For service, the thin cover around a microscope's nosepiece must come off without a tool. One screw at its front holds it, and I'd like you to design that screw.

Datum: the cover's outer face, z outward. The cover is nylon, 2.5 mm thick, with a 3.4 mm hole. Directly behind it an aluminium lug has an M3 thread that runs from 2.5 to 9 mm behind the datum. In front of the cover there is free room for fingers.

The cover weighs well under 100 g and nothing pulls on it. Fingers tighten the screw with about 0.05 N m. It sits above the wafer, so it must not flake or rust in cleanroom air. Yearly need: 200.

With 0.05 N m on an M3 thread the clamp force is about 0.05 / (0.2 x 0.003) = 83 N, plenty for so light a cover. The screw can therefore be small, and one turned piece of stainless steel 303 is strong enough. I leave it bare: it doesn't rust in cleanroom air, and it has no coat to change the thread's size or, like paint, to chip over the wafer. Blackened free-cutting steel would miss the need for a screw that doesn't rust: its layer is porous and keeps rust off only while it is oiled, and oil has no place above a wafer.

The thread is 8 mm long. It passes 2.5 mm of cover and engages 5.5 mm of aluminium, almost two diameters, and stays clear of the thread's end. The tip is chamfered so that it finds the hole by feel.

The grip is 5.5 mm in diameter for 9 mm, then narrows to 4 mm, 13 mm long in all. Its face covers the 3.4 mm hole with a ring of 14.7 mm², so the nylon sees under 6 MPa and no washer is needed. The end is rounded for the fingers.

The part in CadQuery (millimetres):

```python
"""Thumb screw, turned from stainless steel 303 and left bare."""

import cadquery as cq

# (diameter, z)
profile = [(0, -8), (2.4, -8), (3, -7.6), (3, 0), (5.5, 0), (5.5, 9), (4, 10), (4, 13), (0, 13)]

screw = (
    cq.Workplane("XZ")
    .polyline([(diameter / 2, z) for diameter, z in profile])
    .close()
    .revolve(360, (0, 0, 0), (0, 1, 0))
    .faces(">Z")
    .edges()
    .fillet(1)
)

result = screw
```
